When a van's battery is rolled out sideways by hand, it must stop before it tips off its rails. A small projection on the battery's steel side wall meets a sprung bolt on the chassis.

- The bolt is 12 mm thick and points squarely at the wall; its tip stands 2 mm off the wall. Pulled by hand, it draws back 14 mm.
- The bolt's housing passes 22 mm from the wall.
- On the way out the projection must catch the bolt safely. On the way back in it must push the bolt aside by itself.
- The battery weighs about 135 kg and may arrive at 0.3 m/s. Count on 3 kN.
- The wall is 2 mm mild steel, painted after all welding is done.
- Quantity: 1,000 a year.

I cut a wedge from 8 mm S235 plate and weld it on edge to the wall along its 60 mm length. A laser gives the whole shape in one cut, with nothing to bend or machine.

It stands 12 mm off the wall. The bolt's tip is at 2 mm, so they overlap by 10 mm. Drawn back 14 mm, the bolt clears the lug by 4 mm, and the lug passes the housing with 10 mm to spare.

The stopping face is square to the wall, so the bolt isn't pushed aside. A flat top runs for about 25 mm, then a ramp falls to 1 mm over the last 35 mm. That is a slope of about 17°, which lifts the bolt on the way in. A 5 mm radius eases the top of the ramp.

At the root, 3 kN shears 60 × 8 mm with only 6 MPa. The long root also spreads the blow along the thin wall.

The part in CadQuery (millimetres):

```python
"""Pack lug."""

import cadquery as cq

TIP_T = 8


def make_pack_lug():
    """Meets the catch on the way out; its ramp pushes the bolt back on the way in."""
    return (
        cq.Workplane("XY")
        .polyline([(0, 0), (12, 0), (12, 25), (1, 60), (0, 60)])
        .close()
        .extrude(TIP_T / 2, both=True)
        .edges(cq.selectors.NearestToPointSelector((12, 0, 0)))
        .fillet(1)
        .edges(cq.selectors.NearestToPointSelector((12, 25, 0)))
        .fillet(5)
    )


result = make_pack_lug()
```
